The spring can of a robot's balancer is a welded steel tube, Ø210 outside and Ø190 inside, that swings on two pins in line across it. This part anchors one pin in the tube's wall, which may be cut to suit. From the can's axis, the pin's collar rests at 121 mm and its shank, Ø45.07, reaches inward to 95 mm; it is pressed in after the can is welded, and drawn out for service. A fixed lug begins at 125 mm. Inside, a piston uses the whole Ø190 bore, so nothing may stand into it. Each pin carries up to 7.4 kN across its axis, 149.5 mm from the can's axis. 300 pieces a year.

A 10 mm tube wall is too short to hold a pressed pin, so I weld in a thick ring that gives the shank its full 26 mm, from 95 to 121 mm. The inner end is flat and never enters the round bore; the outer end stays 4 mm clear of the lug.

The press fit decides the wall. With the bore finished at Ø45 and Ø69.8 outside, 0.07 mm of interference gives about 94 MPa of pressure and 227 MPa of hoop stress. Together they make √(227² + 227 × 94 + 94²) = 286 MPa (von Mises), under the 325 MPa yield of S355 bar this thick. The pin's load adds little: 7.4 kN × 44.5 mm at the tube's outside, over 27,600 mm³, is 12 MPa.

S355 also welds to the can without trouble. Ø69.8 drops into a Ø70 hole with enough play to line both plugs up on a mandrel. The part is simply turned, with 1 mm chamfers.

The bore is turned to Ø42 only, which leaves 1.5 mm a side: the weld can shrink and tilt the plug by as much as the 0.07 mm fit or more, and a bore already at Ø45 would have no stock left to put that right. After welding, both plugs are bored in line to Ø45 H7. Their outer mouths are then chamfered 1 mm again to start the pins, and their inner mouths deburred, so that nothing stands into the piston's way.

CAD program (FreeCAD, mm):

```python
"""Trunnion plug. z = 0 is its inner end, 95 mm from the can's axis; z points outward along the pin."""

import FreeCAD as App
import Part
from FreeCAD import Vector

CAN_HALF = 125
CAN_BORE = 190
PLUG_D, PLUG_Z, PLUG_BORE = 70, (CAN_BORE / 2, CAN_HALF - 4), 45
PLUG_STOCK = 3  # left on the bore's diameter; both plugs are bored in line to PLUG_BORE H7 after welding


def make_trunnion_plug():
    bore_d, outer, length, lead = PLUG_BORE - PLUG_STOCK, PLUG_D - 0.2, PLUG_Z[1] - PLUG_Z[0], 1
    r_in, r_out = bore_d / 2, outer / 2
    section = Part.makePolygon([
        Vector(r_in + lead, 0, 0),
        Vector(r_out - lead, 0, 0),
        Vector(r_out, 0, lead),
        Vector(r_out, 0, length - lead),
        Vector(r_out - lead, 0, length),
        Vector(r_in + lead, 0, length),
        Vector(r_in, 0, length - lead),
        Vector(r_in, 0, lead),
        Vector(r_in + lead, 0, 0),
    ])
    return Part.Face(section).revolve(Vector(0, 0, 0), Vector(0, 0, 1), 360)


result = make_trunnion_plug()
Part.show(result)
```
